- Purpose: stacked 80 mm long, it carries the magnets of a six-pole servo motor and passes their torque to the shaft, 21 N m at peak.
- Shaft: 25.03 across, with one key 6 wide that stands 2.5 proud.
- Magnets: arcs of 41.08 inside diameter, 52° wide and 19.5 long, six round the core and four along it, glued on.
- The stator has 18 slots, so cogging repeats every 20°; it must be cancelled in the rotor.
- 3,000 rpm, magnets at 100 °C.
- 960,000 a year.

Cogging with a 20° period cancels if the four rows of magnets stand 5° apart. That would normally take more than one kind of sheet. Because the poles repeat every 60°, I can put four keyways in one sheet, each offset by its own stagger plus some whole poles, and build four packs of 40 sheets. Each pack goes on the key by another keyway, so one progressive die serves all.

The core is 41 across, in 0.5 mm M400-50A. Six ribs, 2.6 wide and 1 high, stand between the magnets with about 0.1 mm to spare on each side, so they place the magnets for gluing. Six 3 mm holes take stacking pins, which line up the sheets of a pack before it is warmed and pressed on the shaft. The bore is punched to 25, a 0.03 mm press fit on the shaft. The keyways are 6.05 wide and reach radius 15.3, which clears the key's top by 0.3 mm.

The model, in FreeCAD:

```python
"""Rotor lamination."""

import FreeCAD as App
import Part
from FreeCAD import Vector

SHEET_T = 0.5
STATOR_BORE = 50
POLES, PACKS, STAGGER = 6, 4, 5
AIR_GAP = 0.5
BAND_T = 0.3
MAGNET_T = 3.7
MAGNET_D = STATOR_BORE - 2 * (AIR_GAP + BAND_T)
CORE_D = MAGNET_D - 2 * MAGNET_T
CORE_BORE = 25
RIB_W, RIB_H, RIB_R = 2.6, 1, 0.3  # they place the magnets
CORE_HOLE, CORE_HOLE_CIRCLE = 3, 33  # for the stacking pins
PACK_ANGLES = [STAGGER * (k - (PACKS - 1) / 2) for k in range(PACKS)]
PACK_TURNS = [angle + poles * 360 / POLES for angle, poles in zip(PACK_ANGLES, (0, 4, 1, 5))]
KEY_W, KEY_HUB_DEPTH = 6, 2.8  # DIN 6885 A 6 x 6 x 70
KEY_ANGLE, KEY_PLAY = 90, 0.05  # the shaft's key lies on top, toward +y

ORIGIN, Z = Vector(0, 0, 0), Vector(0, 0, 1)


def rounded_plate(x, length, width, radius):
    """From x along +x, centred on the x axis, with rounded corners."""
    plate = Part.makeBox(length, width, SHEET_T, Vector(x, -width / 2, 0))
    corners = [e for e in plate.Edges if e.BoundBox.ZLength > SHEET_T / 2]
    return plate.makeFillet(radius, corners)


def hub_keyway():
    """On +x, from the axis outward."""
    return rounded_plate(0, CORE_BORE / 2 + KEY_HUB_DEPTH, KEY_W + KEY_PLAY, KEY_W / 20)


# The seams of the disc and the bore lie under a rib and in a keyway
disc = Part.makeCylinder(CORE_D / 2, SHEET_T).cut(Part.makeCylinder(CORE_BORE / 2, SHEET_T))
disc = disc.rotated(ORIGIN, Z, 180 / POLES)

rib = rounded_plate(CORE_D / 2 - RIB_H, 2 * RIB_H, RIB_W, RIB_R)
ribs = [rib.rotated(ORIGIN, Z, (k + 0.5) * 360 / POLES) for k in range(POLES)]
lamination = disc.multiFuse(ribs).removeSplitter()

hole = Part.makeCylinder(CORE_HOLE / 2, SHEET_T, Vector(CORE_HOLE_CIRCLE / 2, 0, 0))
for k in range(POLES):
    lamination = lamination.cut(hole.rotated(ORIGIN, Z, k * 360 / POLES))

keyway = hub_keyway()
for turn in PACK_TURNS:
    lamination = lamination.cut(keyway.rotated(ORIGIN, Z, KEY_ANGLE - turn))

result = lamination.removeSplitter()
Part.show(result)
```
